Please design the top shell of a small folding quadcopter; 300,000 a year. Datum: centreline, nose toward −y, z up from the ground.

- It rests on the grille at z 43.3 (ahead of y −58.4) and on the chassis at z 31.7 (behind y −15). Between them its rim lies at z 41.7, clear of the chassis walls, tops at z 41.6, and of the front arms, tops at z 41.5, which swing under it.
- Screws, 1.7 x 6 mm, come from below at (±21.3, −37.9), heads at z 36, and (±7.6, 32.6), heads at z 34.3. Each passes 1.4 mm of chassis at the foot of a 3.6 mm socket that opens upward.
- At the front pair it also keeps down the arms' rings, 9.6 mm across, tops at z 40.3.
- Two stop piers, 3.2 x 3 mm, rise to z 43.2 at (±22.2, −45.6), turned 30°. Steady their tops against about 65 N sideways.
- A light strip, 20.5 x 4.1 mm, shows through at (0, 3.8); its flange seats at z 45.2.
- The user works a switch at (0, −16.6), top at z 38.1, travel 0.15 mm.
- Front propellers sweep 54 mm around (±79, −70).

The shell must close the body, hold two hinges down and work a switch, so I mould all of it in one piece of ABS with 1 mm walls. The rim follows these three heights, and the mould parts along it.

Round bosses reach down to the screws, which bite 4.6 mm of plastic. Crossed ribs 1.2 mm thick end at z 40.3, on the arms' rings. A walled socket takes each pier's top, tied to the ring's ribs by another rib.

The power key is cut from the roof: an 8.2 mm disc on a 4.2 mm neck, freed by a 0.6 mm slot with round ends. Its post stops 0.1 mm above the switch, so a press moves it 0.25 mm, at 5.8 mm from the neck's root. The neck is thinned to 0.6 mm over 2.8 mm, of which 2.3 mm lie free between the slot's ends and bend; the disc tilts 3°. Bending strain is greatest at the root, 3 x 0.3 x 5.8 x 0.25 / (5.8³ − 3.5³) = 0.9 %, which ABS bears repeatedly.

The part in CadQuery (millimetres):

```python
"""Canopy."""

import math
import cadquery as cq

WALL = 1.0
DRAFT = 0.7
PLAY = 0.1  # a side, between mouldings that nest
ROTOR_X, ROTOR_Y = 79, 70
SWEEP = 30  # of each open arm, from square
ARM = dict(top=41.5, way=-1, hinge=(-66, -1), root=(-9.5, -1.2))  # the front arm, in its own frame: origin on the rotor axis in the arm's top face, x outward, y rearward
RING_D = 9.6
ROOT_W = 9
PIER_GAP, PIER_IN = 0.22, 1.5  # a pier's top is held in a socket of the shell above
LARGE = dict(pilot=1.35, boss=3.4)
DECK_Z = 31.7
SKIRT_Z = 41.7
BROW_Z = 43.3
TAIL_Y = 39
NOSE, NOSE_BOW = [(14.9, -73.3), (24.2, -62)], 1.6
FLANK = [(17.3, 0), (16.2, 19), (14.6, 32)]
CANOPY = [*NOSE, (26.7, -24.6), (17.7, -15.5), *FLANK, (12.8, TAIL_Y)]
ROOF_ROWS = [  # y, crown z, crease x, crease z, fall of the wing 3.5 and 13 outside the crease
    (-76, 45.3, 14.2, 45.0, 0.7, 1.6), (-61, 47.2, 14.8, 46.7, 1.3, 2.4), (-46, 48.4, 15.0, 47.8, 1.8, 3.3), (-31, 49.0, 14.6, 48.3, 2.2, 4.2),
    (-16, 49.0, 14.2, 48.2, 2.6, 5.6), (-1, 48.4, 13.7, 47.6, 3.1, 7.6), (14, 47.3, 12.9, 46.5, 3.8, 10), (29, 45.0, 11.9, 44.2, 4.8, 14), (44, 40.8, 10.6, 40.0, 5.6, 17)]
KEY_Y, KEY_D, KEY_NECK, KEY_ROOT_Y, KEY_SLOT = -16.6, 8.2, 4.2, -10.8, 0.6
KEY_NECK_T, KEY_THIN, KEY_GAP = 0.6, (-13.1, -10.3), 0.1  # the neck is thinned from below between these, and the post stands so far over the switch
STRIP_Y = 3.8
STRIP_L = 20.6
STRIP_W = 4.2
STRIP_SEAT = 45.2
CHIN_END = -58.4
TAIL_SCREWS = [(7.6, 32.6), (-7.6, 32.6)]
TAIL_BOSS_TOP = 36.5
SPIGOT, BOSS_FLOOR = 0.8, 1.4
FRONT_SEAT, FRONT_PILOT, TAIL_PILOT = 36, 43.3, 42.7  # head of the screw in a front hinge post, and the ends of the pilot holes under the roof
BOARD_T = 1.0
BOARD_Z = 34.6
SWITCH_H = 2.5
BOARD_TOP = BOARD_Z + BOARD_T


def both(half):
    """A half outline and its mirror image, anticlockwise."""
    return [*half, *((-x, y) for x, y in reversed(half))]


def either(spot):
    return [spot, (-spot[0], spot[1])]


def oblong(at, length, width, angle=0):
    """The corners of a rectangle, anticlockwise."""
    c, s = math.cos(math.radians(angle)), math.sin(math.radians(angle))
    corners = [(a * length / 2, b * width / 2) for a, b in ((1, -1), (1, 1), (-1, 1), (-1, -1))]
    return [(at[0] + u * c - v * s, at[1] + u * s + v * c) for u, v in corners]


def plan(points, z, inset=0, radius=0, bow=0):
    """A level outline, moved in by inset, with rounded corners; bow arches its closing side, the nose."""
    p = [cq.Vector(x, y, z) for x, y in points]
    if sum(a.cross(b).z for a, b in zip(p, p[1:] + p[:1])) < 0:
        p.reverse()
    runs = [(b - a).normalized() for a, b in zip(p, p[1:] + p[:1])]
    inward = [cq.Vector(-d.y, d.x, 0) for d in runs]
    p = [q + (m + n) * (inset / (1 + m.dot(n))) for q, m, n in zip(p, inward[-1:] + inward, inward)]
    edges = [cq.Edge.makeLine(a, b) for a, b in zip(p, p[1:])]
    if bow:
        edges.append(cq.Edge.makeThreePointArc(p[-1], (p[-1] + p[0]) * 0.5 - inward[-1] * bow, p[0]))
    else:
        edges.append(cq.Edge.makeLine(p[-1], p[0]))
    face = cq.Face.makeFromWires(cq.Wire.assembleEdges(edges))
    if radius:
        for q, m, n in zip(p, inward[-1:] + inward, inward):  # a slight bend becomes a long sweep
            corner = min(face.Vertices(), key=lambda v: (v.Center() - q).Length)
            face = face.fillet2D(radius if math.degrees(m.getAngle(n)) > 9 else 12 * radius, [corner])
    return face


def pad(points, z0, z1, inset=0, radius=0, bow=0, taper=DRAFT):
    """An outline at z0, drawn out to z1 and narrowing by the taper."""
    if taper < 0:  # drawn back from its wide end
        grow = abs(z1 - z0) * math.tan(math.radians(-taper))
        return pad(points, z1, z0, inset - grow, radius + grow if radius else 0, bow, -taper)
    outline = plan(points, z0, inset, radius, bow)
    return cq.Workplane(obj=cq.Solid.extrudeLinear(outline, cq.Vector(0, 0, z1 - z0), taper))


def rib(a, b, z0, z1, thick=WALL):
    """A drafted wall from a to b that has its thickness at z1, its free edge."""
    run = (b[0] - a[0], b[1] - a[1])
    middle = ((a[0] + b[0]) / 2, (a[1] + b[1]) / 2)
    return pad(oblong(middle, math.hypot(*run), thick, math.degrees(math.atan2(run[1], run[0]))), z1, z0, taper=-DRAFT)


def boss(spots, d, z0, z1, taper=DRAFT):
    """Round bosses or cored holes from z0 to z1; d is the diameter at z1, the narrow end."""
    root = d / 2 + abs(z1 - z0) * math.tan(math.radians(taper))
    cone = cq.Solid.makeCone(root, d / 2, abs(z1 - z0), cq.Vector(0, 0, z0), cq.Vector(0, 0, z1 - z0))
    return cq.Workplane("XY").pushPoints(spots).eachpoint(lambda loc: cone.moved(loc), True, True)


def by_hinge(u=0, v=0):
    """Where a point of the open arm, measured from its hinge, lies in plan."""
    place = cq.Location(cq.Vector(ROTOR_X, ARM["way"] * ROTOR_Y, 0), cq.Vector(0, 0, 1), ARM["way"] * SWEEP)
    spot = place * cq.Location(cq.Vector(ARM["hinge"][0] + u, ARM["hinge"][1] + v, 0))
    return spot.toTuple()[0][:2]


PIER_AT = (4.6, -ROOT_W / 2 - PIER_GAP - 1.5)  # the stop of the open arm, at its side, from the hinge
PIER = oblong(PIER_AT, 3.2, 3)
PIER_MIDDLE = by_hinge(*PIER_AT)


def pier_outline(side):
    return [(side * x, y) for x, y in (by_hinge(*corner) for corner in PIER)]


def hinge_keepers(roof, inboard):
    """Down from the shell above: crossed ribs that keep each ring on its O-ring, and the socket round each pier."""
    x, y = by_hinge()
    root_z = ARM["top"] + ARM["root"][1]
    keepers = cq.Workplane("XY")
    for side in (1, -1):
        keepers = (
            keepers.add(rib((side * x, y - RING_D / 2), (side * x, y + RING_D / 2), roof, root_z, 1.2))
            .add(rib((side * (x - inboard), y), (side * (x + 3.2), y), roof, root_z, 1.2))
            .add(rib((side * x, y), (side * PIER_MIDDLE[0], PIER_MIDDLE[1]), roof, SKIRT_Z, 1.6))
            .add(pad(pier_outline(side), SKIRT_Z, roof, -PLAY - 1.2, 1.9, taper=-DRAFT))
        )
    return keepers.combine()


def pier_sockets(top):
    right, left = (pad(pier_outline(side), SKIRT_Z, top, -PLAY - 0.02, 0.7) for side in (1, -1))
    return right.union(left)


def pilot(spots, screw, mouth, end):
    """A cored pilot hole that runs up from its mouth, with a chamfer to lead in the screw."""
    return boss(spots, screw["pilot"] - 0.05, mouth, end, 0.6).union(boss(spots, screw["pilot"], mouth, mouth + 0.2, 45))


def roof_section(y, crown, x, z, near, far, wall):
    x, z = x - wall / 2, z - wall
    return (
        cq.Workplane("XZ", origin=(0, y, 0))
        .moveTo(-x, z)
        .threePointArc((0, crown - wall), (x, z))
        .threePointArc((x + 3.5, z - near), (x + 13, z - far))
        .lineTo(x + 13, 15)
        .lineTo(-x - 13, 15)
        .lineTo(-x - 13, z - far)
        .threePointArc((-x - 3.5, z - near), (-x, z))
        .close()
        .val()
    )


def canopy_body(wall=0.0):
    """The canopy's outer form, or what lies a wall further in."""
    form = cq.Workplane(obj=cq.Solid.makeLoft([roof_section(*row, wall) for row in ROOF_ROWS]))
    form = form.intersect(pad(both(CANOPY), DECK_Z - 1 - wall, 52, wall, 2.2 - wall, NOSE_BOW, 1.5))
    if not wall:
        form = form.edges().filter(lambda e: e.Length() > 100).fillet(1.2)
        roof = form.faces().filter(lambda f: f.normalAt().z > 0.2)
        rim = [e for f in roof.vals() for e in f.Edges()]
        form = form.newObject([e for e in rim if sum(e.isSame(other) for other in rim) == 1]).fillet(0.6)
    return form


def under_canopy():
    """All below the canopy's rim, which steps down from the brow to the wings and to the deck."""
    return (
        cq.Workplane("YZ")
        .polyline([(-120, BROW_Z), (CHIN_END - 0.1, BROW_Z), (CHIN_END + 0.1, SKIRT_Z), (-15.2, SKIRT_Z), (-14.7, DECK_Z), (90, DECK_Z), (90, 0), (-120, 0)])
        .close()
        .extrude(40, both=True)
    )


def key_slot(z):
    """Frees the power key; its two ends are round."""
    neck = KEY_ROOT_Y - KEY_Y - KEY_SLOT / 2
    slot = (
        cq.Sketch()
        .circle(KEY_D / 2 + KEY_SLOT)
        .push([(0, neck / 2)])
        .rect(KEY_NECK + 2 * KEY_SLOT, neck)
        .reset()
        .circle(KEY_D / 2, mode="s")
        .push([(0, neck / 2)])
        .rect(KEY_NECK, neck, mode="s")
        .reset()
        .push(either(((KEY_NECK + KEY_SLOT) / 2, neck)))
        .circle(KEY_SLOT / 2)
        .reset()
        .clean()
    )
    return cq.Workplane("XY", origin=(0, KEY_Y, z)).placeSketch(slot).extrude(4)


def key_symbol(z):
    """Engraved symbol of the power key."""
    symbol = (
        cq.Sketch()
        .circle(2.9)
        .circle(2.4, mode="s")
        .push([(0, -3.5 / 2)])
        .rect(2.4, 3.5, mode="s")
        .reset()
        .push([(0, -1.3)])
        .rect(0.5, 3.6)
        .reset()
    )
    return cq.Workplane("XY", origin=(0, KEY_Y, z)).placeSketch(symbol).extrude(1)


def key_relief(wall=KEY_NECK_T):
    relief = pad(oblong((0, sum(KEY_THIN) / 2), KEY_NECK + KEY_SLOT, KEY_THIN[1] - KEY_THIN[0]), 47, 50, radius=0.2, taper=0)
    return relief.intersect(canopy_body(wall))


def strip(z, grow=0):
    return pad(oblong((0, STRIP_Y), STRIP_W + 2 * grow, STRIP_L + 2 * grow), z, z + 5, radius=1.5 + grow, taper=0)


def make_canopy():
    hinges = either(by_hinge())
    fittings = (
        boss(hinges, LARGE["boss"], 50, FRONT_SEAT + BOSS_FLOOR)
        .union(hinge_keepers(50, RING_D / 2))
        .cut(pier_sockets(51))
        .union(boss(TAIL_SCREWS, LARGE["boss"], 50, TAIL_BOSS_TOP - SPIGOT))
        .union(boss([(0, KEY_Y)], 1.8, 50, BOARD_TOP + SWITCH_H + KEY_GAP))  # presses the switch
        .union(strip(STRIP_SEAT, WALL))
        .intersect(canopy_body(WALL / 2))
    )
    return (
        canopy_body()
        .cut(canopy_body(WALL))
        .cut(under_canopy())
        .union(fittings)
        .cut(key_relief())
        .cut(key_slot(46.5))
        .cut(key_symbol(ROOF_ROWS[4][1] - 0.3))
        .cut(strip(STRIP_SEAT))
        .cut(pier_sockets(SKIRT_Z + PIER_IN + 2 * PLAY))
        .cut(pilot(hinges, LARGE, FRONT_SEAT + BOSS_FLOOR, FRONT_PILOT))
        .cut(pilot(TAIL_SCREWS, LARGE, TAIL_BOSS_TOP - SPIGOT, TAIL_PILOT))
    )


result = make_canopy()
```
